Design the fitting that lets air into a chain of bellows on a glove. Take the middle of the first of two wire rings as zero. The rings are of 1.5 mm wire with an 8.5 mm bore, and the second stands at 20 mm. The fitting is pushed through both from behind. A polyurethane tube, 6 mm outside and 4 mm inside, arrives from behind and must stay in for good, airtight. In front, a flexible PVC bellows neck with a 7.4 mm bore begins at 17 mm and runs straight for 4.2 mm; that joint must be airtight and permanent. Suction pulls the fitting forward with 12 N, and the first ring must take this. Under pressure, up to 125 kPa, the bellows pushes back on the second ring by itself. Quantity: 100,000 a year.

Hard PVC lets solvent cement weld the bellows' neck to its seat. The seat is 7.35 mm across, starts at a shoulder at 17 mm, and ends in a 1 mm lead-in.

An 11.5 mm bead behind the first ring takes the 12 N of suction. Just ahead of it the body is 8.6 mm across, so the 8.5 mm ring grips it. Further ahead it is at most 8 mm across and passes both rings freely.

The tube goes into an 8 mm deep socket that narrows from 5.75 to 5.6 mm, so it is gripped while the cement sets. The wall round the socket is still about 1.2 mm at its floor.

The part is injection moulded on two core pins that meet at the socket's floor. The air bore widens from 4.0 to 4.4 mm towards the front, so its pin draws out. The gate sits on the bead, clear of the sealing seat.

The model, in build123d:

```python
"""Inlet fitting. Takes the polyurethane tube in a socket; it is pushed through the two wire rings, or eyes, until its bead meets the first, which grips it."""

from build123d import *

NECK_D = 8.4
NECK_BORE = 7.4
NECK_OUT = 3
TUBE_D = 8
TUBE_BORE = 4.4
LONG = 20
CEMENT_PLAY, SEAT_END, EYE_PLAY, EYE_GRIP = 0.05, 2.4, 0.1, 0.1
BEAD_D = 11.5
INLET_TAIL = 2.5
INLET_SOCKET = 8
HOSE_D = 6
HOSE_GRIP = 0.3
WIRE_D = 1.5


def turned(profile, axis=Axis.X):
    """A solid of revolution from (along, diameter) corners."""
    corners = [(a, d / 2, 0) if axis == Axis.X else (d / 2, 0, a) for a, d in profile]
    return Solid.revolve(Face(Wire.make_polygon(corners)), 360, axis)


SEAT_D = NECK_BORE - CEMENT_PLAY
EYE_D = NECK_D + EYE_PLAY
SEAT = [(-NECK_OUT - 0.02, TUBE_D), (-NECK_OUT, SEAT_D), (SEAT_END - 1, SEAT_D), (SEAT_END, SEAT_D - 0.7)]

socket, floor, grip = HOSE_D - HOSE_GRIP, INLET_SOCKET - INLET_TAIL, EYE_D + EYE_GRIP
bead = [(-INLET_TAIL, grip), (-1.9, BEAD_D), (-WIRE_D / 2 - 0.1, BEAD_D), (-WIRE_D / 2, grip), (1, grip), (2.5, TUBE_D)]
bore = [(LONG + SEAT_END, TUBE_BORE), (floor, TUBE_BORE - 0.4), (floor, socket - 0.1), (0.5 - INLET_TAIL, socket + 0.05), (-INLET_TAIL, HOSE_D + 0.4)]
with BuildPart() as inlet:
    add(turned([*bead, *[(LONG + x, d) for x, d in SEAT], *bore]))

result = inlet.part
```
